In a servo's gear train, this piece takes the drive from a small pinion and passes it, slower, to the output wheel. Heights start at the top of the gear below, on which it rests.

- It turns on a fixed, greased 1.5 mm steel pin. A bush face lies 4.75 mm up.
- Driving pinion: 11 teeth, module 0.2, shift +0.45, 5.4 mm away, toothed from -0.3 to 1.9.
- Output wheel: 32 teeth, module 0.3, shift -0.5, 6.6 mm away on the opposite side, toothed from 1.9 to 4.65. Its teeth are already thinned by 0.025 mm for the backlash of this mesh. Its shaft below the teeth is 3.9 mm thick.
- Output stall torque is 0.74 N m, in either direction.
- Free play at the output matters.
- Shop limits: no hob below module 0.3, and no grinding inside a 1.5 mm bore.
- 30,000 pieces a year.

The two centre distances settle the teeth: 43 at module 0.2 for the wheel, 12 at module 0.3 for the pinion. The wheel's teeth are too fine for our hobs, so wheel and pinion are moulded as one from steel powder. That also removes any joint between them, which would have to carry 0.28 N m.

The pinion sees 154 N at stall and the wheel 65 N, hence case-hardened 16MnCr5, and a wheel face of 1.7 mm. With only 12 teeth the pinion would be undercut at its roots; a shift of +0.5 prevents that and leaves 0.8 mm of steel round the bore. The wheel is thinned by 0.03 mm for backlash, and its tips pass the output shaft by about 0.24 mm.

The bore is broached to 1.515 mm before hardening, as it can't be ground later. It has a lead-in at the underside, the face that is ground flat for thrust. At 4.65 mm long, the gear stays just under the bush.

CAD program (FreeCAD, mm):

```python
"""Third gear."""

import math
import FreeCAD as App
import Part
from FreeCAD import Vector


class Gear:
    def __init__(self, module, teeth, shift, backlash=0, angle=20):
        self.module = module
        self.teeth = teeth
        self.shift = shift
        self.backlash = backlash
        self.angle = angle


class Pair:
    def __init__(self, wheel, pinion, face, length, bore):
        self.wheel = wheel
        self.pinion = pinion
        self.face = face
        self.length = length
        self.bore = bore


THIRD_WHEEL = Gear(0.2, 43, -0.45, 0.03)
THIRD_PINION = Gear(0.3, 12, 0.5)
BORE_PLAY = 0.015
LEAD_IN = 0.3
MOUTH_ANGLE = 60
MAIN_PIN_D = 1.5
THIRD = Pair(THIRD_WHEEL, THIRD_PINION, 1.7, 4.65, MAIN_PIN_D + BORE_PLAY)


def seat(diameter, depth, lead_in, angle=90):
    """A flat-bottomed hole up from z = 0, with a chamfered mouth."""
    radius, flare = diameter / 2, lead_in * math.tan(math.radians(angle / 2))
    mouth = Part.makeCone(radius + flare, radius, lead_in)
    bore = Part.makeCylinder(radius, depth - lead_in, Vector(0, 0, lead_in))
    return mouth.fuse(bore)


def polar(radius, degrees):
    return Vector(radius * math.cos(math.radians(degrees)), radius * math.sin(math.radians(degrees)), 0)


def tip_d(gear):
    return gear.module * (gear.teeth + 2 + 2 * gear.shift)


def root_d(gear):
    return gear.module * (gear.teeth - 2.5 + 2 * gear.shift)


def base_r(gear):
    return gear.module * gear.teeth / 2 * math.cos(math.radians(gear.angle))


def half_tooth(gear, radius):
    """Half the angle that an involute tooth fills at a radius."""
    pressure, here = math.radians(gear.angle), math.acos(min(base_r(gear) / radius, 1))
    at_pitch = (math.pi / 2 + 2 * gear.shift * math.tan(pressure) - gear.backlash / gear.module) / gear.teeth
    return math.degrees(at_pitch + math.tan(pressure) - pressure - math.tan(here) + here)


def spline(points):
    curve = Part.BSplineCurve()
    curve.interpolate(points)
    return curve.toShape()


def gear_outline(gear):
    """Involute teeth with round roots, the first tooth on +x."""
    pitch, tip, root = 360 / gear.teeth, tip_d(gear) / 2, root_d(gear) / 2
    foot = root + gear.module * (0.2 if gear.angle == 20 else 0.08)
    start = max(foot, base_r(gear))
    radii = [start + (tip - start) * (k / 4) ** 1.5 for k in range(5)]
    half = half_tooth(gear, foot)
    edges = []
    for middle in (k * pitch for k in range(gear.teeth)):
        rising, falling = ([polar(r, middle + side * half_tooth(gear, r)) for r in radii] for side in (-1, 1))
        if start > foot:
            edges.append(Part.LineSegment(polar(foot, middle - half), rising[0]).toShape())
        edges.append(spline(rising))
        edges.append(Part.Arc(rising[-1], polar(tip, middle), falling[-1]).toShape())
        edges.append(spline(falling))
        if start > foot:
            edges.append(Part.LineSegment(falling[0], polar(foot, middle + half)).toShape())
        edges.append(Part.Arc(polar(foot, middle + half), polar(root, middle + pitch / 2),
                              polar(foot, middle + pitch - half)).toShape())
    return Part.Face(Part.Wire(edges))


pair = THIRD

wheel = gear_outline(pair.wheel).extrude(Vector(0, 0, pair.face))
pinion = gear_outline(pair.pinion).extrude(Vector(0, 0, pair.length))
gear = wheel.fuse(pinion).removeSplitter()
gear = gear.cut(seat(pair.bore, pair.length, LEAD_IN, MOUTH_ANGLE))

result = gear
Part.show(result)
```
